When an inspection coil is laid round a bridge cable, a gloved hand closes it with this part. It houses a 44-pole D-sub plug and the end of the coil, a band 52 mm wide at 42.5 to 47.5 mm radius from the cable's axis that ends 20° from the plane of the joint. The plug's centre is 49.5 mm from that axis, its flange's back 4.25 mm from the joint plane, and its body behind the flange 41 x 10.7 x 5 mm. Two M3 x 30 thumb screws, 47 mm apart, pass through beside the body, and at least 4 mm of their thread must stand out beyond the plug's 1 mm flange, to enter the other half. Keep at least 42.5 mm from the axis. Rain and sun are normal; 12 a year.

The hood has to seal forty soldered cores and give the hand something to hold. I print it in ASA, which stands sunlight and needs no mould at this number, and fill it with resin.

It is a block 60 mm long and 24 mm high. The face toward the cable follows it at 43 mm radius, just outside the band's inner side, with a ramp at each end. A channel open toward the cable takes the band, with 0.5 mm of resin behind it. The room for the cores is 18 mm high and open toward the cable. The hood is therefore printed lying on its flat back, which is 2.5 mm thick. To be filled it lies on its back with the plug's side raised by 20°, and tape closes the gap round the band where this leaves the hood. Lying flat, it would run over at the plug with more than half of the band's end still dry.

The ends beside the room stay solid for the two 3.4 mm screw holes. These run the full 24 mm, so a 30 mm screw stands out 6 mm past the flange's back. The flange takes 1 mm of that, and 5 mm of thread is left for the other half.

The part in FreeCAD (millimetres):

```python
"""Plug hood."""

import FreeCAD as App
import Part
from FreeCAD import Vector

CABLE_D = 76
COIL_GAP, COIL_WIRE, COIL_PITCH, COIL_TURNS = 4.5, 5, 5.2, 10
COIL_END_ANGLE = 20
DSUB_W = 12.5
DSUB_T = 1
DSUB_SCREW_PITCH = 47
DSUB_GAP = 6.5
DSUB_BACK = (41, 10.7, 5)
DSUB_PLAY = 0.25
HOOD_L, HOOD_H, HOOD_WALL, HOOD_RAMP, HOOD_ROOM_H, RESIN_GAP = 60, 24, 2.5, 2.5, 18, 0.5
CLEAR = {3: 3.4, 4: 4.5, 5: 5.5, 6: 6.6}
COIL_R = CABLE_D / 2 + COIL_GAP + COIL_WIRE / 2
HOOD_BORE = COIL_R - COIL_WIRE / 2 + RESIN_GAP
DSUB_Y, DSUB_SEAT = HOOD_BORE + DSUB_W / 2 + DSUB_PLAY, DSUB_GAP / 2 + DSUB_T
HOOD_BACK = DSUB_Y + DSUB_BACK[1] / 2 + DSUB_PLAY + HOOD_WALL
SIDES = (-1, 1)


def revolved(points, angle):
    """Turns a profile, given by its corners in XY, about the X axis."""
    corners = [Vector(x, y, 0) for x, y in points]
    face = Part.Face(Part.makePolygon(corners + corners[:1]))
    return face.revolve(Vector(0, 0, 0), Vector(1, 0, 0), angle)


def coil_end(right, back):
    """The block round the band's end, above the joint plane at Z = 0, with a ramp at each end of the face toward the cable, which runs along X."""
    left, wide = -HOOD_L / 2, HOOD_BORE + HOOD_RAMP
    block = Part.makeBox(right - left, back, HOOD_H, Vector(left, 0, DSUB_SEAT))
    bore = revolved([(left, 0), (right, 0), (right, wide), (right - HOOD_RAMP, HOOD_BORE), (left + HOOD_RAMP, HOOD_BORE), (left, wide)], 360)
    return block.cut(bore)


def coil_room():
    """What is filled with resin: a channel for the band, and room for its cores behind the D-sub."""
    x = (COIL_TURNS * COIL_PITCH + RESIN_GAP) / 2
    r = COIL_WIRE / 2 + RESIN_GAP
    channel = revolved([(-x, COIL_R - r), (x, COIL_R - r), (x, COIL_R + r), (-x, COIL_R + r)], 45)
    channel.rotate(Vector(0, 0, 0), Vector(1, 0, 0), COIL_END_ANGLE - 2)
    width = DSUB_BACK[0] + 2 * DSUB_PLAY
    room = Part.makeBox(width, HOOD_BACK - HOOD_WALL, HOOD_ROOM_H, Vector(-width / 2, 0, DSUB_SEAT))
    return channel.fuse(room)


hood = coil_end(HOOD_L / 2, HOOD_BACK).cut(coil_room())
for s in SIDES:
    hood = hood.cut(Part.makeCylinder(CLEAR[3] / 2, HOOD_H, Vector(s * DSUB_SCREW_PITCH / 2, DSUB_Y, DSUB_SEAT)))

result = hood.removeSplitter()
Part.show(result)
```
